- Backs the middle of a pump diaphragm on its air side and trips the air valve at the end of the stroke.
- Datum: its face against the rubber; depths run from there toward the shaft.
- Diaphragm: 3 mm rubber to be clamped to 2.5, with a 21 mm centre hole and a 5 mm round bead at radius 14.5. It begins to flex at radius 45.
- A second plate on the far side must meet this one metal to metal through that hole.
- Shaft: 18 mm, its end at depth 11, with a washer 20 across and 2 thick on it. One M10 bolt clamps the stack with about 15 kN.
- At depth 14: a rubber stop ring, 30 outside, on the shaft, and a 5 mm valve pin at radius 38.9. The plate may turn to any angle.
- 7 bar air, sometimes wet.
- 10,000 a year.

Since the plate can end up at any angle, the pin needs a full ring to strike: one at radius 39, about 5 mm wide at its tip, reaching depth 14. The hub reaches the same depth and backs the stop ring.

It is die cast in A380: a 100 mm disc, 4.5 mm deep, with six ribs joining hub and ring. The hub's recess takes the washer at depth 9 and the shaft's end behind it. The washer spreads the bolt's 15 kN over the aluminium.

On the rubber side a 20 mm spigot stands 2.5 mm high. It meets the other plate and so sets the rubber's squeeze, however hard the bolt is turned. A groove 0.75 mm deep holds the bead. Only the face inside radius 24 squeezes; beyond it the plate drops back 0.25 mm, and its rim is rounded toward the rubber. A flat pad on the rim takes the casting gate.

CAD program (CadQuery, mm):

```python
"""Inner plate."""

from math import sqrt
import cadquery as cq

PILOT_Y = 17
PIN_Z = 35
RUBBER_T = 3
RUBBER_FIT = 2.5
BEAD_D = 5
DISC_R = 50
HUB_R = 10
LAND_R = 24
INNER_T = 4.5
INNER_H = 14
SPIGOT = 3
HUB_BEAD_R = 14.5
BEAD_DEPTH = 0.75
RELIEF = (RUBBER_T - RUBBER_FIT) / 2
GATE_W, GATE_T = 10, 2  # a flat pad on each plate's rim takes the gate, clear of the faces that seal and strike
BUMPER_D = 30
SHAFT_WASHER = (10.5, 20, 2)
SHAFT_BOLT = 10
STRIKE_R = round(sqrt(PILOT_Y ** 2 + PIN_Z ** 2))


def outline(*corners):
    """A polygon; a third number rounds that corner."""
    points = [c[:2] for c in corners]
    s = cq.Sketch().polygon(points + points[:1])
    for c in corners:
        if len(c) == 3:
            s = s.vertices(cq.selectors.NearestToPointSelector((c[0], c[1], 0))).fillet(c[2]).reset()
    return s


def turned(*corners):
    """A round body about the x axis, from corners (along, radius)."""
    return cq.Workplane("XY").placeSketch(outline(*corners)).revolve(360, (0, 0, 0), (1, 0, 0))


def rib(corners, root, tip):
    """A rib in the xy plane, from its outline (x, y); it thins from root to tip, each (x, thickness)."""
    taper = (
        cq.Workplane("XZ")
        .polyline([(root[0], -root[1] / 2), (tip[0], -tip[1] / 2), (tip[0], tip[1] / 2), (root[0], root[1] / 2)])
        .close()
        .extrude(-DISC_R)
    )
    return (
        cq.Workplane("XY")
        .polyline(corners)
        .close()
        .extrude(root[1], both=True)
        .intersect(taper)
        .edges("not(|Z or >X)")
        .fillet(0.38 * tip[1])
    )


def hub_groove(way):
    """The corners of a plate's groove for the diaphragm's centre bead."""
    return [(way * x, HUB_BEAD_R + s * (BEAD_D - x) / 2) for x, s in ((0, -1), (BEAD_DEPTH, -1), (BEAD_DEPTH, 1), (0, 1))]


def gate_pad(x):
    return cq.Workplane("XY").box(GATE_T, 2, GATE_W).translate((x + GATE_T / 2, DISC_R - 0.8, 0))


def make_inner_plate():
    """Its hub sits on a washer on the shaft's end and backs the bumper; its ring strikes the pilot pin."""
    ring, hole, hub = STRIKE_R, SHAFT_BOLT / 2 + 0.25, BUMPER_D / 2
    floor, recess = SPIGOT + SHAFT_WASHER[2] - INNER_H, SHAFT_WASHER[1] / 2
    plate = turned(
        (RUBBER_FIT, hole), (RUBBER_FIT, HUB_R), (0, HUB_R), *hub_groove(-1), (0, LAND_R), (-RELIEF, LAND_R + 2), (-RELIEF, DISC_R, 2.2), (-INNER_T, DISC_R),
        (-INNER_T, ring + 3, 1), (-INNER_H, ring + 2.6), (-INNER_H, ring - 2.6), (-INNER_T, ring - 3, 1),
        (-INNER_T, hub, 1), (-INNER_H, hub - 0.4), (-INNER_H, recess + 0.35), (floor, recess + 0.15), (floor, hole + 0.4),
    )
    spoke = rib([(-4, 12), (-4, ring), (-11, ring), (-11, 12)], (-4, 3.6), (-12, 3))
    for a in range(0, 360, 60):
        plate = plate.union(spoke.rotate((0, 0, 0), (1, 0, 0), a))
    return plate.union(gate_pad(-INNER_T))


result = make_inner_plate()
```
